A floor cleaning robot sweeps along walls with two side brushes on upright axes. This part carries the bristles on the motor's shaft. Heights are from the floor.

- Shaft: 8 mm, with a flat 3 mm from its axis over its last 15 mm. It comes down to 53 mm and has an M4 thread in its end.
- Bristles: 24 nylon tufts of 3 mm, evenly spaced. Each passes through radius 16.3 mm at height 43.5 mm, pointing outward and 26 degrees down. The tips sweep a radius of 117 mm.
- Above: the motor's screw heads, on a 28 mm circle, reach down to 68 mm.
- Torque: 0.9 N m steady, 2 N m when the brush jams.
- Water, grit and neutral detergent.
- The brush is changed from below with one key.
- 3,000 a year.

The shaft's flat sets the material. A jam at 2 N m presses the edge of a 12 mm deep seat with about 70 MPa, so I take glass-filled nylon, injection moulded.

The hub is an open cup, 40 mm across and 28 mm high, with a wall just under 4 mm and a 3 mm top. Its top is at 65 mm, 3 mm below the motor's screw heads. The D-shaped seat ends on a 3 mm floor. An M4 screw pulls that floor against the shaft's end, and its head sits up inside the cup, away from the ground.

The 24 tuft holes point in 24 directions, and moulding them would take as many slides. They are drilled on an indexing jig instead, at 3.1 mm for tuft and epoxy. On the inside of the wall their pitch is 4.2 mm, which leaves about 1 mm between holes.

CAD program (CadQuery, mm):

```python
"""Brush hub."""

import math
import cadquery as cq

WALL, CORE_DRAFT = 3, 0.6  # mouldings
BLEND = WALL / 2
CLEAR = {3: 3.4, 4: 4.5, 5: 5.5, 6: 6.6, 8: 8.5, 10: 10.5}  # clearance holes; up to M6 the medium series of ISO 273
TUFTS = 24
TUFT_D = 3
HUB_D = 40
HUB_Z = (37, 65)
TUFT_ROOT = (16.3, 43.5)
TUFT_ANGLE = 26  # of the tufts' holes; the floor bends each tip up by 6
BRUSH_SHAFT_END = 53


def tan(degrees):
    return math.tan(math.radians(degrees))


def turned(*profile):
    """Revolves (radius, height) points about z."""
    return cq.Workplane("XZ").polyline(profile).close().revolve(360, (0, 0, 0), (0, 1, 0))


drilled = True

(z0, z1), r = HUB_Z, HUB_D / 2
hub = (
    turned((r - 3.8, z0), (r, z0), (r - 0.5, z1), (0, z1), (0, BRUSH_SHAFT_END - 3), (6.6, BRUSH_SHAFT_END - 3), (6.9, z1 - 3), (r - 4.2, z1 - 3))
    .edges("%CIRCLE")
    .filter(lambda e: abs(e.Center().z - (z1 - 3)) < 0.01)
    .fillet(BLEND)
)

# for the motor's flatted shaft
narrowing = (z1 - BRUSH_SHAFT_END) * tan(CORE_DRAFT)
flat = (
    cq.Workplane("XZ")
    .polyline([(-7.13, z1), (3.13, z1), (3.13 - narrowing, BRUSH_SHAFT_END), (-7.13, BRUSH_SHAFT_END)])
    .close()
    .extrude(5, both=True)
)
seat = turned((0, z1), (4.13, z1), (4.13 - narrowing, BRUSH_SHAFT_END), (0, BRUSH_SHAFT_END)).intersect(flat)
hub = hub.cut(seat)
hub = hub.cut(cq.Workplane("XY", origin=(0, 0, z1)).circle(CLEAR[4] / 2).extrude(-20))

if drilled:
    tuft_place = cq.Plane((TUFT_ROOT[0], 0, TUFT_ROOT[1]), (0, 1, 0), (1, 0, -tan(TUFT_ANGLE)))
    bore = cq.Workplane(tuft_place).circle((TUFT_D + 0.1) / 2).extrude(6, both=True)
    for k in range(TUFTS):
        hub = hub.cut(bore.rotate((0, 0, 0), (0, 0, 1), k * 360 / TUFTS))

result = hub
```
